The front plate of a small robot's wrist holds the last servo, whose bare spline is the tool mount. The datum is the spline's axis, on your front face.

Two side plates of 3 mm acrylic, 24 high, run back from your plate. Their inner faces are 16.2 mm from the axis on the near side and 18.8 on the far side. You may cut into them, but not stand out beyond them.

The micro servo goes in from the front, floor first, and its ears rest on the front face. Its case is 22.8 x 12.2, with the middle 5.3 mm toward the far side, and two M2 ear holes 27.8 apart. A flat lead, 3.3 x 1.1, comes out of its near end, low on the case, and is already attached.

A 50 g tool hangs 13.8 mm in front, and the torque is 0.15 N m at stall. Ten a year.

The tool bends the plate with only 0.05 x 9.81 x 13.8 = 7 N mm, so the job is to fit a servo into a narrow wrist. I use laser-cut acrylic, 5 mm thick for a broad cemented edge.

The plate fills the 35 mm between the side plates and is 24 high. A 12 mm tab on each side passes through the 3 mm sheet and ends flush. The far tab does a second job: that ear hole lies 19.2 mm from the axis, beyond the side plate's inner face, so it falls in the tab. Behind the tab, that bolt's 5 mm washer and its nut would run into the side plate, so the far side plate must have a pocket 5.6 mm square cut through it there, open to the tab's slot.

The window is 23.3 x 12.7. The lead has to go through it with the case, so the near end has a notch 4 wide and 1.3 deep. The notch just breaks into the bolt hole, which would leave two sharp points, so I open the hole into it at its full width. The bolt's washer bridges the gap. Both holes are 2.2 mm and are drilled in a jig after the laser. The plate is then annealed for two hours at 80 °C before any cement touches it, or its cut edges would craze.

The part in build123d (millimetres):

```python
"""Wrist end. The origin is on the spline's axis, on the back face; the front face, the brief's datum, is at z = THICK. +x is the far side, +y up."""

from types import SimpleNamespace
from build123d import *

THICK, THIN = 5, 3  # cast acrylic, which varies by a tenth: set these to the sheet as measured
M3, M2 = 3, 2
STANDARD = SimpleNamespace(  # standard-size hobby servo, 25-tooth spline
    length=40.4, width=20, ears=54.5, ear_t=2.5, hole_pitch=49.5, hole_rows=(-5, 5), hole=4.4, up=10, down=26.7, nose=10.1,
    boss=13, boss_h=1.6, cover=10, spline=5.9, teeth=25, spline_h=3.8, screw=M3, wire=1.3,
    hub=9, arms=4, reach=15, arm_w=6, arm_t=2.5, horn_r=11.5, spare_r=(6.5, 9), rib=1.5, boot=1.5)
MICRO = SimpleNamespace(  # 9 g micro servo, 21-tooth spline
    length=22.8, width=12.2, ears=32.3, ear_t=2.5, hole_pitch=27.8, hole_rows=(0,), hole=2.2, up=6.8, down=15.9, nose=6.1,
    boss=11.6, boss_h=4, cover=5.6, spline=4.8, teeth=21, spline_h=3, screw=M2, wire=1.1,
    hub=6.8, arms=2, reach=7.5, arm_w=4.4, arm_t=1.5, horn_r=5.5, spare_r=(), rib=0, boot=0)
WINDOW_PLAY = 0.5
RIB_SLOT_W = 2.5  # in both ends of a standard servo's window: takes the rib, so that the ear lies flat on the plate
HORN_CAP = 1.2  # a horn's wall over the spline's end
for servo in (STANDARD, MICRO):
    servo.middle = servo.nose - servo.length / 2
    servo.tip = servo.up + servo.boss_h + servo.spline_h
    servo.face = servo.tip + HORN_CAP  # the horn's outer face
    servo.ear_holes = [(servo.middle + side * servo.hole_pitch / 2, y) for side in (-1, 1) for y in servo.hole_rows]
FORK_H = 24
BEND_SERVO_X = -1.2
FORK_FAR_X = BEND_SERVO_X + MICRO.down + 0.5
WRIST_GAP = 0.6  # on each side of the wrist's far plate, which only the horn locates
WRIST_NEAR_X = BEND_SERVO_X - MICRO.face  # inner faces of the wrist's side plates
WRIST_FAR_X = FORK_FAR_X + THIN + WRIST_GAP
WRIST_TAB = 12
LEAD_PASS_W, LEAD_PASS_L = 4, 1.3  # the tool servo goes in floor first, and its lead passes this notch


def patch(x0, x1, y0, y1, mode=Mode.ADD):
    """A rectangle between its edges."""
    with Locations(((x0 + x1) / 2, (y0 + y1) / 2)):
        Rectangle(abs(x1 - x0), abs(y1 - y0), mode=mode)


def holes(places, d):
    with Locations(*places):
        Circle(d / 2, mode=Mode.SUBTRACT)


def servo_seat(servo, at, turn, hole):
    """The window and the ear holes for a servo whose output lies at `at`."""
    with Locations(Location((*at, 0), turn)):
        with Locations((servo.middle, 0)):
            Rectangle(servo.length + WINDOW_PLAY, servo.width + WINDOW_PLAY, mode=Mode.SUBTRACT)
            if servo.rib:
                SlotOverall(servo.ears + servo.rib, RIB_SLOT_W, mode=Mode.SUBTRACT)
        holes(servo.ear_holes, hole)


window, screw = -MICRO.nose - WINDOW_PLAY / 2, -MICRO.ear_holes[-1][0]
with BuildPart() as plate:
    with BuildSketch():
        patch(WRIST_NEAR_X, WRIST_FAR_X, -FORK_H / 2, FORK_H / 2)
        patch(WRIST_NEAR_X - THIN, WRIST_FAR_X + THIN, -WRIST_TAB / 2, WRIST_TAB / 2)
        servo_seat(MICRO, (0, 0), 180, MICRO.hole)
        patch(window - LEAD_PASS_L, window, -LEAD_PASS_W / 2, LEAD_PASS_W / 2, Mode.SUBTRACT)
        patch(screw, window, -MICRO.hole / 2, MICRO.hole / 2, Mode.SUBTRACT)  # the bolt's hole opens into the notch
    extrude(amount=THICK)

result = plate.part
```
